We need the bottom board of a flat mailer for 20 microscope slides, 50,000 a year, for dry use. All positions are from the tray's centre.

A 1.5 mm frame, 202 x 338 mm, is glued on top with its edges flush. At the middle of one short edge both have a thumb notch, 11.5 mm in radius and 8.5 mm deep. The frame's windows run from 8.5 to 86.5 mm on either side, with finger notches out to 91 mm. Your board is their floor. Slides 75 to 76.2 mm long lie loose in them, and pressing one end must tip the other clear of the frame.

Hinge tape is glued underneath, from 93 mm to each long edge. A cover flap also folds flat beneath each half; its back has a panel standing 0.5 mm proud, 19 to 80 mm out at its base and 22 to 77 mm at its face. The shop can form only straight lines, right across a sheet.

A slide on a flat floor has nothing to tip over, so the floor needs a step under each end. I blank the outline and thumb notch from 2 mm white-lined greyboard on a steel-rule die, then press in three straight troughs, 0.5 mm deep.

They leave two lands 60 mm wide, from 17.5 to 77.5 mm out. A slide overhangs its land by 6 to 9 mm at the outer end. Pushed down 0.5 mm there, its other end rises at least 66 x 0.5 / 9 = 3.7 mm, over the 1.5 mm frame.

One 35 mm trough in the middle serves both columns; the outer two are 15 mm wide. Beyond them, 8.5 mm of flat border takes the frame's glue above and the 8 mm tape lap below. Each slope is 3 mm wide with a 2 mm inside radius, to spare the lining. Underneath, each land leaves a hollow that takes the flap's raised panel, so the flap lies flat.

The part in OpenSCAD (millimetres):

```openscad
// Backing.

$fn = 96;

BOARD = 2;  // backing and flaps
LENGTH = 338;
TRAY_W = 202;
THUMB_R = 11.5;
THUMB_DEPTH = 8.5;
COLUMN_PITCH = 95;
// depth, width of each slope and its inside radius
SUNK = 0.5;
RAMP = 3;
PRESS_R = 2;
LAND_W = 60;  // stands under the middle of the slides: pressed at one end, a slide tips up at the other
TROUGH_W = 15;  // under the slides' outer ends
FLOOR_Z = SUNK + BOARD;
LAND_IN = (COLUMN_PITCH - LAND_W) / 2;
LAND_OUT = (COLUMN_PITCH + LAND_W) / 2;
TROUGHS = [[-LAND_OUT - TROUGH_W, -LAND_OUT], [-LAND_IN, LAND_IN], [LAND_OUT, LAND_OUT + TROUGH_W]];

eps = 0.01;
ARC_STEPS = 4;  // facets in each bend

function arc(centre, r, from, to) =
    [for (i = [0:ARC_STEPS])
        let (a = from + (to - from) * i / ARC_STEPS)
        centre + r * [cos(a), sin(a)]];

// A face of a board with sunk bands, at a height of side above its middle
function pressed_line(width, bands, side) =
    let (
        low = BOARD / 2,
        high = BOARD / 2 + SUNK,
        r = PRESS_R + BOARD / 2,
        slope = atan(SUNK / RAMP),
        t = r * tan(slope / 2)  // from a corner to the start of its bend
    )
    [
        [-width / 2, high + side],
        for (band = bands) each concat(
            arc([band[0] - t, high - r], r + side, 90, 90 - slope),
            arc([band[0] + RAMP + t, low + r], r - side, 270 - slope, 270),
            arc([band[1] - RAMP - t, low + r], r - side, 270, 270 + slope),
            arc([band[1] + t, high - r], r + side, 90 + slope, 90)
        ),
        [width / 2, high + side]
    ];

module pressed_profile(width, bands) {
    top = pressed_line(width, bands, BOARD / 2);
    bottom = pressed_line(width, bands, -BOARD / 2);
    polygon(concat(bottom, [for (i = [len(top) - 1:-1:0]) top[i]]));
}

// The frame is glued on the two lands and both borders; the slides' ends stand free over the troughs
module backing() {
    difference() {
        // The bands run through to both ends of the board
        rotate([90, 0, 0])
            linear_extrude(LENGTH, center = true)
                pressed_profile(TRAY_W, TROUGHS);
        translate([0, THUMB_DEPTH - THUMB_R - LENGTH / 2, -eps])
            cylinder(r = THUMB_R, h = FLOOR_Z + 2 * eps);
    }
}

backing();
```
